Each drive wheel of our 20 t cart runs between two bearing blocks. Please design the face that one block bolts up against from below.

Take the axle's centreline as datum. Cross beams stand 350 mm in front of it and behind it, and your piece is welded to both. The block's foot is 90 mm wide and 324 mm long, with M20 bolts 140 mm each side of the datum, 25 mm of which reach past the foot and its shim. Small stop blocks, 76 mm wide, are welded on beyond the foot's ends. Above, an upright 19 mm plate runs from beam to beam along the middle, up to the deck, and is welded to your piece. The tyre's side is 65 mm from the block's middle.

Load at peak torque, with the reducer's reaction: 62 kN upward and 24 kN lengthwise. The two blocks of a wheel must line up after welding. 240 a year.

Alone between the beams, with its ends free to turn, a plate would see 62 kN x (700 - 162) / 4 = 8.3 kN m from a foot 324 mm long. Even at 110 x 31.75 mm that is 450 MPa, beyond S355. So the upright plate above carries the bending, and this piece acts as its lower flange and as the bolting face.

The width is 110 mm: it holds the 90 mm foot and the 76 mm stop blocks, and leaves 10 mm to the tyre. The thickness of 31.75 mm takes the whole 25 mm of M20 thread. Since the wheel pushes the block upward, the bolts mainly clamp and carry the drive unit's weight when the cart is lifted.

It is a plain rectangle cut from S355 plate by plasma. The two M20 holes, 280 mm apart, are tapped only in the finished frame, so welding distortion doesn't move them.

CAD program (FreeCAD, mm):

```python
"""Axle seat."""

import FreeCAD as App
import Part
from FreeCAD import Vector

T32 = 31.75
WHEEL_BOX = 700
FOOT_BOLT = 140
SEAT_W = 110


def around(centre, offsets, turned=False):
    return [(centre[0] + (b if turned else a), centre[1] + (a if turned else b)) for a, b in offsets]


def poles(centre, apart, turned=False):
    return around(centre, ((-apart / 2, 0), (apart / 2, 0)), turned)


seat = Part.makeBox(SEAT_W, WHEEL_BOX, T32, Vector(-SEAT_W / 2, -WHEEL_BOX / 2, 0))
for x, y in poles((0, 0), 2 * FOOT_BOLT, True):
    seat = seat.cut(Part.makeCylinder(20 / 2, T32 + 2, Vector(x, y, -1)))  # M20

result = seat
Part.show(result)
```
